Design the shackle of a decorative padlock: hinged at the left, caught at the right by a sprung bolt. Sizes in mm from the body's centre, x right and y up.

- It turns 90° on a 1.9 pin at (−8, 12.8), in a 5.6 round pocket 3.4 deep.
- The right leg enters a channel 3.6 wide, centred on R16.4 about the pin, with a seat 33° below the pin's level.
- Bolt nose, 1 thick, at mid-depth: flat underside at y 7, top at y 9, tip at x 6.9, its front leaning back 15° toward the top. The closing shackle pushes it aside.
- The ears' tops are at y 16.7. Leave 12 clear between the legs and 7 above the ears; stay below y 37.
- It threads through 3.5 hasp holes.
- A 100 N pull at the crown must neither open nor bend it.
- Gold in colour, handled daily, 100,000 a year.

The pull decides the section. The bolt holds the toe about 6.2 mm right of centre, so the pin takes 44 N and the bolt 56 N. The crown bends with 44 × 8 = 350 N mm, or 132 MPa in a 3 mm round. Zinc alloy ZP5 yields near 250 MPa and can be die cast with eye and notch finished, then gold plated.

The casting is parted on its middle plane, and eye and notch are drafted along the die's pull. The eye is 3.2 mm thick, so its broad faces keep the toe in line. Its hole is cored 2.2 mm at the narrow end, 0.3 mm over the pin.

The toe is curved about the pin to follow its channel, and its 1.4 mm tip radius finds the opening and rides down the nose. The notch's lower face is square to the pull, 0.35 mm below the bolt. The notch leaves 1.6 mm of metal, with a 0.4 mm corner radius.

The legs stand 13.8 mm apart, and the crown clears the ears by 8.5 mm.

The part in FreeCAD (millimetres):

```python
"""Shackle."""

from math import cos, radians, sin, tan
import FreeCAD as App
import Part
from FreeCAD import Vector

EAR_Y = 12.8
BODY_T, PLATE_T, WALL = 6.2, 1.4, 1.2  # body; cover and front wall; side wall and ribs
IN_DRAFT = 2
PIN_DRAFT = 1
CORNER_R = 0.4
SEAM_Z = PLATE_T
CEILING_Z = BODY_T - PLATE_T
DOME_X = 8
PIVOT = Vector(-DOME_X, EAR_Y, 0)
GAP, PLAY = 0.2, 0.35  # room for the scatter of one process, and of two together
SHACKLE_D, SHACKLE_R, SHACKLE_Y = 3, 8.4, 18.3
EYE_R = 2.5
EYE_T = CEILING_Z - SEAM_Z - GAP
TOE_R, TOE_ANGLE, TOE_TIP_R = DOME_X + SHACKLE_R, 33, 1.4  # the toe curves about the pivot
BAR_Y0, BAR_Y1 = 7, 9
NOSE_X = 7
BEVEL_ANGLE = 15
LEG_X1 = 2.6
RIVET_D = 1.9
EYE_HOLE_D = RIVET_D + 0.3  # at its narrow end: the shackle swings freely as cast and plated


def polar(centre, radius, angle):
    """The point at this radius and angle about a centre, in the XY plane."""
    return centre + Vector(radius * cos(radians(angle)), radius * sin(radians(angle)), 0)


def eye_hole():
    """The hole in the shackle's heel, cored to size."""
    r = EYE_HOLE_D / 2
    return Part.makeCone(
        r, r + EYE_T * tan(radians(PIN_DRAFT)), EYE_T, PIVOT - Vector(0, 0, EYE_T / 2)
    )


toe = polar(PIVOT, TOE_R, -TOE_ANGLE)
catch_y, back_x, top_y = BAR_Y0 - PLAY, NOSE_X + PLAY, BAR_Y1 + WALL
top_x = back_x - (top_y - catch_y) * tan(radians(BEVEL_ANGLE))

heel_end = Vector(-SHACKLE_R, EAR_Y, 0)
left = Vector(-SHACKLE_R, SHACKLE_Y, 0)
right = Vector(SHACKLE_R, SHACKLE_Y, 0)
toe_start = Vector(SHACKLE_R, EAR_Y, 0)
path = Part.Wire([
    Part.LineSegment(heel_end, left).toShape(),
    Part.Arc(left, Vector(0, SHACKLE_Y + SHACKLE_R, 0), right).toShape(),
    Part.LineSegment(right, toe_start).toShape(),
    Part.Arc(toe_start, polar(PIVOT, TOE_R, -TOE_ANGLE / 2), toe).toShape(),
])
profile = Part.Wire([Part.Circle(heel_end, Vector(0, -1, 0), SHACKLE_D / 2).toShape()])
shackle = path.makePipeShell([profile], True, False)
tip = min(shackle.Edges, key=lambda e: e.CenterOfMass.y)
shackle = shackle.makeFillet(TOE_TIP_R, [tip])  # finds the ear's opening and rides down the bolt's bevel

for side in (1, -1):  # heel
    heel = Part.makeCone(
        EYE_R,
        EYE_R - EYE_T / 2 * tan(radians(IN_DRAFT)),
        EYE_T / 2,
        PIVOT,
        Vector(0, 0, side),
    )
    shackle = shackle.fuse(heel)
shackle = shackle.cut(eye_hole())


def notch(z):
    """The notch's outline at height z, wider by the draft away from the middle."""
    grow = abs(z) * tan(radians(IN_DRAFT))
    bevel = radians(BEVEL_ANGLE)
    r = CORNER_R + grow
    centre = Vector(back_x - CORNER_R * (1 + sin(bevel)) / cos(bevel), catch_y + CORNER_R, z)
    catch_end = polar(centre, r, -90)
    back_start = polar(centre, r, BEVEL_ANGLE)
    catch_start = Vector(LEG_X1, catch_y - grow, z)
    back_end = Vector(top_x + grow / cos(bevel), top_y, z)
    corner = Vector(LEG_X1, top_y, z)
    return Part.Wire([
        Part.LineSegment(catch_start, catch_end).toShape(),  # its lower face is square to the pull
        Part.Arc(catch_end, polar(centre, r, (BEVEL_ANGLE - 90) / 2), back_start).toShape(),
        Part.LineSegment(back_start, back_end).toShape(),
        Part.LineSegment(back_end, corner).toShape(),
        Part.LineSegment(corner, catch_start).toShape(),
    ])


for side in (1, -1):
    shackle = shackle.cut(Part.makeLoft([notch(0), notch(side * SHACKLE_D)], True, True))

result = shackle.removeSplitter()
Part.show(result)
```
